A laptop of 305 x 240 mm and 1.6 kg rides open on the rear of a rover, and this part holds it. From the deck's centre and top, with y to the rear, the laptop covers y = 250 to 490 and lies 12 mm off centre toward +x; its feet, 14 mm across and 8 high, stand 136.5 mm either side of its own middle, at y = 270 and 456. Cables plug into its +x side at y = 280 to 337, in sockets 13 to 19 mm above the floor it stands on. Support comes only from two cross tubes, 2 mm below the top, at y = 190 to 210 and 350 to 370, with M3 threads at x = ±110 on their middles. The electronics' tray shares the first tube and ends with it at y = 210; from y = 188 to there it leaves free x = -142 to 142. The end rail's flange starts at y = 470, level with the deck's top. The laptop must stay put on slopes and bumps, and lift out without tools; one tray is built a year.

The laptop reaches 120 mm past the last tube, where a flat sheet, cut out to save weight, would sag. The sides of this 1.5 mm 5052 tray are folded up as beams, 13.5 mm high, or 12 above the floor, which leaves the sockets free, and rising to 25 behind the tube. With half the weight on the rear feet, 7.8 N x 86 mm = 0.7 N·m; the two 13.5 mm sides alone would bear about 7 MPa.

The same sides hold the laptop with 0.5 mm to spare, and turn in by 30 mm round its four corners, so it can't slide in any direction. A strap holds it down and opens by hand.

The floor ends 2 mm short of the end rail, and the rear corners pass above it. Windows reduce the floor to strips under the feet, along the sides and across the rear tube, with tabs round the four screws. Laser and press brake make it all from one blank.

CAD program (OpenSCAD, mm):

```openscad
// Laptop tray. Its folded sides carry the overhang behind the last cross member, and turn in round the laptop's four corners.
// x and y count from the deck's centre; z = 0 is the tray's underside, 2 below the deck's top.

$fn = 96;
eps = 0.01;

DECK_L = 1000;
END_FLANGE = 30;
TRAY_T = 1.5;
CROSS_Y = [-350, -108, 190, 350];  // front faces of the cross members
CROSS_W = 20;
CROSS_LINE = [for (y = CROSS_Y) y + CROSS_W / 2];
CLEAR_3 = 3.4;
TRAY_TAB = 10;
LAPTOP = [305, 240, 16];
LAPTOP_AT = [12, 250];
LAPTOP_TRAY = 280;
// the laptop tray's folded sides, in front and behind
LIP_H = [13.5, 25];
LIP_OUT = LAPTOP[0] / 2 + 0.5 + TRAY_T;
// where they rise, how far they turn in round the corners, and the floor beside them
LIP_STEP = 370;
LIP_TAB = 30;
LIP_FLOOR = 11;
SIDES = [-1, 1];

LAPTOP_HOLES = [for (s = SIDES, y = [CROSS_LINE[2], CROSS_LINE[3]]) [s * 110, y]];

left = LAPTOP_AT[0] - LIP_OUT;
right = LAPTOP_AT[0] + LIP_OUT;
back = DECK_L / 2 - END_FLANGE - 2;
t = TRAY_T;
low = LIP_H[0];
high = LIP_H[1];
front = LAPTOP_AT[1] + 8;
ends = [LAPTOP_AT[1] - 0.5 - t, LAPTOP_AT[1] + LAPTOP[1] + 0.5 + t];
clear = 2 * t + 2;

module panel(x0, x1, y0, y1, r = 0) {
    translate([x0 + r, y0 + r])
        offset(r = r)
            square([x1 - x0 - 2 * r, y1 - y0 - 2 * r]);
}

// A closed band of sheet, bent square with an inside radius of t.
module folded(x0, x1, y0, y1) {
    difference() {
        panel(x0, x1, y0, y1, 2 * t);
        panel(x0 + t, x1 - t, y0 + t, y1 - t, t);
    }
}

// The parts of the band round the laptop that lie between y0 and y1, at both sides.
module corners(y0, y1) {
    intersection() {
        folded(left, right, ends[0], ends[1]);
        for (x = [left, right - LIP_TAB])
            translate([x, y0])
                square([LIP_TAB, y1 - y0]);
    }
}

// The floor in front of the folded sides.
module front_floor() {
    x = LAPTOP_TRAY / 2;
    bend_y = 225;
    lean = atan((left + 8 + x) / (front - bend_y));
    hull() {
        for (s = SIDES)
            translate([s * (x - 3), CROSS_Y[2] + 3])
                circle(3);
        translate([-x + 8, bend_y - 8 * tan(lean / 2)])
            circle(8);
        polygon([
            [x, bend_y],
            [x, front + eps],
            [left + 8 + eps * tan(lean), front + eps]
        ]);
    }
}

module openings() {
    for (y = [[214, 350], [370, back - 14]])
        panel(-112, 128, y[0], y[1], 10);
    // between the laptop's feet
    for (y = [[284, 350], [370, 446]])
        panel(left + LIP_FLOOR, right - LIP_FLOOR, y[0], y[1], 10);
    panel(LAPTOP_HOLES[0][0] + TRAY_TAB, LAPTOP_HOLES[3][0] - TRAY_TAB, CROSS_Y[2] - eps, CROSS_LINE[3]);
    for (p = LAPTOP_HOLES)
        translate(p)
            circle(d = CLEAR_3);
}

module tray() {
    difference() {
        union() {
            translate([0, back, 0])
                rotate([90, 0, 0])
                    linear_extrude(back - front)
                        intersection() {
                            folded(left, right, 0, 2 * low);
                            panel(left, right, 0, low);
                        }
            translate([0, 0, clear]) {
                linear_extrude(low - clear)
                    corners(ends[0], front + eps);
                linear_extrude(high - clear)
                    corners(LIP_STEP, ends[1]);
            }
            linear_extrude(t)
                front_floor();
        }
        translate([0, 0, -eps])
            linear_extrude(t + 2 * eps)
                openings();
    }
}

tray();
```
